This part is the housing of a 40 mm axial fan. It carries the motor and guides the air. Datum: fan axis, z = 0 at the outlet face, y down.

- Outside 40 mm square and 28 mm deep; 2.9 mm screws pass through on a 32 mm square.
- Impeller: tip radius 18.5 mm from z = 9 to 25; hub 24 mm across, starting at z = 9.
- Brass bearing tube on the axis, z = 2.2 to 19, 9.4 mm across at its foot, with an outside groove at z = 3 to 4.1. It must stay put.
- A 4.5 mm clip is pushed onto the shaft from the side at z = 1.7 to 2.2.
- Circuit board, 20.6 mm across, with its underside at z = 6.2.
- Four 0.9 mm leads run from the board, 57° from +x toward +y, and leave the inlet face at (12, 18).
- Locating pegs, 1.8 mm across and 2 mm long, enter both faces at (±17.4, 12.6).
- Air up to 60 °C; any plastic V-0; 100,000 a year.

The frame must hold a small gap round the blades in warm air, so I choose PBT with 30% glass, V-0. It is injection moulded round the brass tube, and plastic fills the tube's groove. Four slides form the recessed sides.

The bore's radius is 18.85 mm at the outlet and opens by 0.6° for draft. That leaves 0.44 mm at the blades' outlet end and 0.61 mm at z = 25. The inlet flares beyond that.

Four struts, 1.4 mm wide and 6 mm high, carry a 24 mm motor base as wide as the hub. They end 3 mm before the blades. One is widened to 4.4 mm and holds a 2.4 mm groove for the leads. From there a tunnel takes them to the inlet face. Its 0.8 mm slit lets the 0.9 mm leads be pressed in from outside and keeps them there.

A 13 mm recess in the outlet face gives the clip room to slide on sideways.

The part in FreeCAD (millimetres):

```python
"""Fan frame."""

import math

import FreeCAD as App
import Part
from FreeCAD import Vector

FAN, FAN_DEPTH, FAN_CORNER = 40, 28, 3.5
HOLE_PITCH, HOLE = 32, 3.5
FLANGE, BARREL_R, CORNER_RIB = 4, 20.8, 6.2
FLARE_DEPTH, FLARE_RISE = 3, 1.5
INLET, INLET_R = 38.4, 19.5
BORE_R, DRAFT = 18.85, 0.6
BASE_D, BASE_H, BASE_WALL, BASE_FLOOR = 24, 8, 1.3, 1.6
TUBE_BOSS_D, TUBE_BOSS_H = 15.6, 5
CLIP_ROOM_D, TUBE_Z = 13, 2.2  # recess in which the E-clip goes on from the side
STRUTS, STRUT_L, STRUT_W, STRUT_H = 4, 8.2, 1.4, 6
LEAD_ANGLE = 57
DUCT = 2.4
DUCT_WALL = 1
DUCT_START = 7.5
TUNNEL_AT, TUNNEL_H, TUNNEL_R, TUNNEL_SLIT = (12, 18.05), 1.9, 0.6, 0.8  # the leads are pressed in through the slit
DOWEL_AT = (17.4, 12.6)
DOWEL_L = 2
DOWEL_HOLE = 1.9
TUBE_FOOT_D = 9.4
TUBE_GROOVE_D, TUBE_GROOVE_Z, TUBE_GROOVE_W = 8.6, 3, 1.1
PLAY = 0.2
BIG = 100
CORNER = HOLE_PITCH / 2
DOWELS = [(i * DOWEL_AT[0], DOWEL_AT[1]) for i in (-1, 1)]
ORIGIN, X, Z = Vector(0, 0, 0), Vector(1, 0, 0), Vector(0, 0, 1)


def centred_box(length, width, height, x=0, y=0):
    """A box with its centre at x, y, 0."""
    return Part.makeBox(length, width, height, Vector(x - length / 2, y - width / 2, -height / 2))


def drafted_disc(radius, height, draft, at=ORIGIN, direction=Z, angle=360):
    """A round block that narrows by the draft; a negative draft widens it."""
    end = radius - height * math.tan(math.radians(draft))
    return Part.makeCone(radius, end, height, at, direction, angle)


def drafted_block(length, width, height, draft_x, draft_y):
    """A block on the XY plane, centred, with its own draft in each direction."""
    x, y = length / 2, width / 2
    x2 = x - height * math.tan(math.radians(draft_x))
    y2 = y - height * math.tan(math.radians(draft_y))
    # a wedge tapers along Y, so it is stood up
    return Part.makeWedge(-x, 0, -y, -y2, -x2, x, height, y, y2, x2).rotated(ORIGIN, X, 90)


def lead_duct():
    """The groove that takes the leads from the board along one strut to the frame's edge."""
    duct = Part.makeBox(FAN / 2, DUCT, DUCT, Vector(DUCT_START, -DUCT / 2, 0))
    return duct.rotated(ORIGIN, Z, LEAD_ANGLE)


def lead_tunnel():
    """The way of the leads along the frame's underside."""
    height = FAN_DEPTH / 2
    x, y = DUCT / 2 - TUNNEL_R, TUNNEL_H / 2 - TUNNEL_R
    parts = [
        drafted_block(DUCT, 2 * y, height, -DRAFT, 0),
        drafted_block(2 * x, TUNNEL_H, height, 0, -DRAFT),
    ]
    # rounded corners
    for i, (cx, cy) in enumerate([(x, y), (-x, y), (-x, -y), (x, -y)]):
        corner = drafted_disc(TUNNEL_R, height, -DRAFT, angle=90)
        parts.append(corner.rotated(ORIGIN, Z, 90 * i).translated(Vector(cx, cy, 0)))
    half = parts[0].multiFuse(parts[1:]).removeSplitter()
    # it widens from the middle towards both faces of the frame
    return [
        half.rotated(ORIGIN, X, turn).translated(Vector(*TUNNEL_AT, height))
        for turn in (0, 180)
    ]


def dowel_holes():
    """In both faces of the frame."""
    depth = DOWEL_L + 2 * PLAY
    return [
        Part.makeCylinder(DOWEL_HOLE / 2, depth, Vector(x, y, z))
        for z in (0, FAN_DEPTH - depth)
        for x, y in DOWELS
    ]


frame = Part.makeBox(FAN, FAN, FAN_DEPTH, Vector(-FAN / 2, -FAN / 2, 0))
upright = [
    e for e in frame.Edges
    if abs(e.Vertexes[0].Z - e.Vertexes[1].Z) > FAN_DEPTH / 2
]
frame = frame.makeFillet(FAN_CORNER, upright)

# recesses between the barrel and the corner ribs
profile = Part.makePolygon([
    Vector(BARREL_R + FLARE_RISE, 0, FLANGE),
    Vector(FAN, 0, FLANGE),
    Vector(FAN, 0, FAN_DEPTH - FLANGE),
    Vector(BARREL_R + FLARE_RISE, 0, FAN_DEPTH - FLANGE),
    Vector(BARREL_R, 0, FAN_DEPTH - FLANGE - FLARE_DEPTH),
    Vector(BARREL_R, 0, FLANGE + FLARE_DEPTH),
    Vector(BARREL_R + FLARE_RISE, 0, FLANGE),
])
recesses = Part.Face(profile).revolve(ORIGIN, Z, 360)
for angle in 45, 135:
    recesses = recesses.cut(centred_box(BIG, CORNER_RIB, BIG).rotated(ORIGIN, Z, angle))
# the wall round the leads
recesses = recesses.cut(centred_box(2 * DUCT, 2 * DUCT, BIG, *TUNNEL_AT))
recesses = recesses.cut(centred_box(2 * DUCT, 2 * (FAN / 2 - CORNER), BIG, CORNER, FAN / 2))
frame = frame.cut(recesses)

frame = frame.cut(drafted_disc(BORE_R, FAN_DEPTH, -DRAFT))

# the inlet flares into the corners
flare = Part.makeCone(BORE_R, INLET_R, FLARE_DEPTH, Vector(0, 0, FAN_DEPTH - FLARE_DEPTH))
frame = frame.cut(flare.common(centred_box(INLET, INLET, BIG)))

# struts; the wide one carries the leads
for count, width, height in (STRUTS, STRUT_W, STRUT_H), (1, DUCT + 2 * DUCT_WALL, DUCT + DUCT_WALL):
    strut = drafted_block(STRUT_L, width, height, DRAFT, DRAFT)
    strut = strut.translated(Vector((BASE_D / 2 + BORE_R) / 2, 0, 0))
    for i in range(count):
        frame = frame.fuse(strut.rotated(ORIGIN, Z, LEAD_ANGLE + i * 360 / count))
frame = frame.removeSplitter()

# motor base
frame = frame.fuse(drafted_disc(BASE_D / 2, BASE_H, DRAFT))
frame = frame.cut(drafted_disc(BASE_D / 2 - BASE_WALL, BASE_H, -DRAFT, Vector(0, 0, BASE_FLOOR)))
frame = frame.fuse(drafted_disc(TUBE_BOSS_D / 2, TUBE_BOSS_H, DRAFT)).removeSplitter()
frame = frame.cut(Part.makeCylinder(TUBE_GROOVE_D / 2, TUBE_BOSS_H))
frame = frame.cut(Part.makeCylinder(TUBE_FOOT_D / 2, TUBE_GROOVE_Z))
frame = frame.cut(
    Part.makeCylinder(TUBE_FOOT_D / 2, TUBE_BOSS_H, Vector(0, 0, TUBE_GROOVE_Z + TUBE_GROOVE_W))
)
frame = frame.cut(drafted_disc(CLIP_ROOM_D / 2, TUBE_Z, DRAFT))

for tool in [lead_duct()] + lead_tunnel() + dowel_holes():
    frame = frame.cut(tool)
frame = frame.cut(centred_box(TUNNEL_SLIT, DUCT, BIG, TUNNEL_AT[0], FAN / 2))
for way in 1, -1:
    for x in (-CORNER, CORNER):
        for y in (-CORNER, CORNER):
            frame = frame.cut(
                drafted_disc(HOLE / 2, FAN_DEPTH / 2, -DRAFT, Vector(x, y, FAN_DEPTH / 2), Vector(0, 0, way))
            )

result = frame.removeSplitter()
Part.show(result)
```
